Each end of an air slide's barrel needs a closure that also carries the piston rod, 1,000 a year. Measured inward from the barrel's end face, the 42 mm seat ends in a shoulder at 12.6 mm, a circlip fills 3.8 to 5.55 mm with lugs reaching in to 32.7 mm diameter, and the piston, whose face has a recess 26 mm across and 2 mm deep, stops at 18 mm. The 15.94 mm rod runs in a 16 x 20 x 10 mm bronze bush and a 2.5 mm O-ring; a rubbery stop ring, 5.4 mm long with a 26 mm bore and a 23.6 mm bead 2 mm thick, sits on the inner side and passes on 3 kN, and the air reaches 15 bar.

Everything here is round and concentric, so the cap is turned from 6061-T6, with register, bush seat and outer grooves in one clamping, then anodised.

The 41.94 mm flange is 6.85 mm thick, which leaves 0.2 mm to the circlip. Its groove, 38.8 mm, squeezes a 2 mm O-ring by 20 per cent. Outside, a 26 mm boss passes within the circlip's lugs and holds the rod seal in a 20.35 mm groove: (20.35 − 15.94)/2 = 2.2 mm, a 12 per cent squeeze that suits a moving seal. The 16.2 mm bore keeps aluminium off the rod.

The 25 mm nose reaches 18 mm deep, level with the stop ring, and enters the piston's recess as the ring gives. A groove at its root, 23.6 x 2.2 mm, holds the ring's bead, and a 0.8 mm chamfer helps it on. The wall between that groove and the bush is 1.8 mm.

CAD program (FreeCAD, mm):

```python
"""End cap: z inward from its outer face, which lies 2 mm below the barrel's end face."""

import FreeCAD as App
import Part
from FreeCAD import Vector

EDGE = 0.3  # broken edge
STROKE = 50
ROD_D = 16
BODY_L = 100
SEAT_D, SEAT_DEPTH = 42, 12.6  # counterbore for an end cap
ROD_BUSH = (ROD_D, 20, 10)
PISTON_L = 14
CAP_ZONE = (BODY_L - STROKE - PISTON_L) / 2
CAP_X = 2  # below the body's face
CAP_L = CAP_ZONE - CAP_X
CAP_D = 41.94
CAP_FLANGE_L = 6.85  # 0.2 of play to the circlip, which the air takes up
CAP_BOSS_D, CAP_NOSE_D, NOSE_LEAD = 26, 25, 0.8
NOSE_GROOVE_D, NOSE_GROOVE_W = 23.6, 2.2  # at the nose's root, for the bumper's bead
CAP_BOSS_L = SEAT_DEPTH - CAP_FLANGE_L - CAP_X
CAP_GROOVE_D, CAP_GROOVE_W = 38.8, 2.7
CAP_GROOVE_Z = CAP_BOSS_L + (CAP_FLANGE_L - CAP_GROOVE_W) / 2
CAP_BORE = 16.2
ROD_GROOVE_D, ROD_GROOVE_W, ROD_GROOVE_Z = 20.35, 3.2, 1.2  # 12 % squeeze
ROD_BUSH_Z = 5.6


def ring_groove(inner_d, outer_d, z, width):
    base = Vector(0, 0, z)
    return Part.makeCylinder(outer_d / 2, width, base).cut(Part.makeCylinder(inner_d / 2, width, base))


def half_section(points):
    """The half section through (diameter, z) points, to be revolved about z."""
    corners = [Vector(d / 2, 0, z) for d, z in points]
    return Part.Face(Part.makePolygon(corners + corners[:1]))


shoulder = CAP_BOSS_L + CAP_FLANGE_L
section = half_section([(CAP_BORE, 0), (CAP_BOSS_D, 0), (CAP_BOSS_D, CAP_BOSS_L), (CAP_D, CAP_BOSS_L), (CAP_D, shoulder),
                        (CAP_NOSE_D, shoulder), (CAP_NOSE_D, CAP_L - NOSE_LEAD), (CAP_NOSE_D - 2 * NOSE_LEAD, CAP_L),
                        (ROD_BUSH[1], CAP_L), (ROD_BUSH[1], ROD_BUSH_Z), (CAP_BORE, ROD_BUSH_Z)])
cap = section.revolve(Vector(0, 0, 0), Vector(0, 0, 1), 360)

# the flange's two rims, both rims of the outer face and the mouth of the bush's seat
rims = []
for e in cap.Edges:
    if isinstance(e.Curve, Part.Circle):
        r, z = e.Curve.Radius, e.Curve.Center.z
        if abs(r - CAP_D / 2) < 1e-4 or abs(z) < 1e-4 or (abs(z - CAP_L) < 1e-4 and abs(r - ROD_BUSH[1] / 2) < 1e-4):
            rims.append(e)
cap = cap.makeChamfer(EDGE, rims)

cap = cap.cut(ring_groove(NOSE_GROOVE_D, SEAT_D, shoulder, NOSE_GROOVE_W))
cap = cap.cut(ring_groove(CAP_GROOVE_D, SEAT_D, CAP_GROOVE_Z, CAP_GROOVE_W))
cap = cap.cut(Part.makeCylinder(ROD_GROOVE_D / 2, ROD_GROOVE_W, Vector(0, 0, ROD_GROOVE_Z)))

result = cap.removeSplitter()
Part.show(result)
```
